A 2.6 kg battery pack stands in a portable power box, held sideways by ribs. Above it there is still play, and the box gets carried, tipped and set down hard. Fill that play.

Positions are from the middle of the pack's top, which is flat over 216 x 74 mm. The lid's hand recess comes down to 3.5 mm above it, with a flat underside of 135 x 77 mm. The pack's power socket begins 78 mm along the length from the middle, and must stay free for its plug and leads. Count on 3 g when the box is dropped upside down. The pack is wrapped in thin film, so no hard edges. It is fitted just before the lid closes, and must not slide while that is done. 6,000 a year.

The pad has to take up 3.5 mm and whatever the pack's height varies by, so it must be soft and thicker than the gap. I use 5 mm self-adhesive foam, which the lid squeezes by 30%.

Upside down at 3 g the pack presses with 2.6 × 9.81 × 3, or 77 N. On 110 x 40 mm that is 0.017 MPa, low enough for foam and gentle on the film.

The 110 mm length stays within the recess's 135 mm flat, so the whole pad is backed by the lid. It also ends 23 mm short of the socket. At 40 mm wide it leaves room on both sides of the pack's top. The adhesive holds it while the lid goes on. Corners of 3 mm radius keep it from peeling. It is a plain flat outline, cut on a steel-rule die.

The part in build123d (millimetres):

```python
"""Pack pad."""

from math import radians, tan
from build123d import *

DRAFT = 1
PAD_CORNER = 3
PACK_PAD = (110, 40, 5)


def lean(height, draft=DRAFT):
    return abs(height) * tan(radians(draft))


def block(width, length, start, end, draft=DRAFT, corner=0):
    """A rib, pad or pocket, width x length at z = start, that narrows toward z = end."""
    with BuildPart() as solid:
        for z, less in sorted([(start, 0), (end, lean(end - start, draft))]) if draft else [(start, 0)]:
            with BuildSketch(Plane.XY.offset(z)):
                if corner:
                    RectangleRounded(width - 2 * less, length - 2 * less, corner - less)
                else:
                    Rectangle(width - 2 * less, length - 2 * less)
        if draft:
            loft(ruled=True)
        else:
            extrude(amount=end - start)
    return solid.part


def soft_pad(width, length, thickness):
    return block(width, length, 0, thickness, 0, PAD_CORNER)


result = soft_pad(*PACK_PAD)
```
